- Job: keep the foot of an upright argon cylinder from sliding on the rear shelf of a welding cart. A strap higher up stops it from tipping.
- Cylinder: 219 mm diameter, about 60 kg full. Its bottom edge is rounded with a 12 mm radius.
- Shelf: flat 3 mm mild steel. From the cylinder's axis it runs 121 mm to each side and 122.5 mm to the rear edge. Its top is 170 mm above the floor.
- Load: 300 N sideways at the foot, when the cart bumps over a door sill (60 kg at half g).
- The cylinder is changed by hand and has to be lifted or tilted over whatever holds it.
- Indoors, with grinding dust and knocks from the cylinder.
- 100 a year.

The foot has to be held in every direction, and 60 kg have to be lifted over the edge. A low closed ring does both.

It is S235 flat bar, 30 x 3 mm and 716 mm long, rolled to a ring, butt-welded and ground flush inside, then welded to the shelf and coated with it. Stock tube doesn't come in this size: 219.1 mm outside is too small for the cylinder, and 244.5 mm is wider than the shelf. Bent tabs would need jigging one by one, while the ring is placed once.

- **Bore 225 mm:** 3 mm of room all round the 219 mm cylinder, so it drops in without aiming.
- **Height 30 mm:** the cylinder's rounded edge takes up the lowest 12 mm, which leaves 18 mm of straight wall to bear on. The ring adds just over 30 mm to the 170 mm from floor to shelf. Lifting 60 kg just over 200 mm is too much for one person, so use a hand-cranked cylinder lifter. It has to grip the cylinder's body, as a plate under the foot wouldn't go into the ring.
- **Wall 3 mm, outside 231 mm:** as thick as the shelf, so both take the weld's heat alike. 5.5 mm of shelf stays free at each side for the bead.

CAD program (CadQuery, mm):

```python
"""Cylinder ring. Welded on the shelf, it keeps the cylinder's foot from sliding"""

import cadquery as cq

BOTTLE_RING = (225, 231, 0, 30)


def make_ring(inside, outside, z0, z1):
    return (
        cq.Workplane("XY", origin=(0, 0, z0))
        .circle(outside / 2)
        .circle(inside / 2)
        .extrude(z1 - z0)
    )


result = make_ring(*BOTTLE_RING)
```
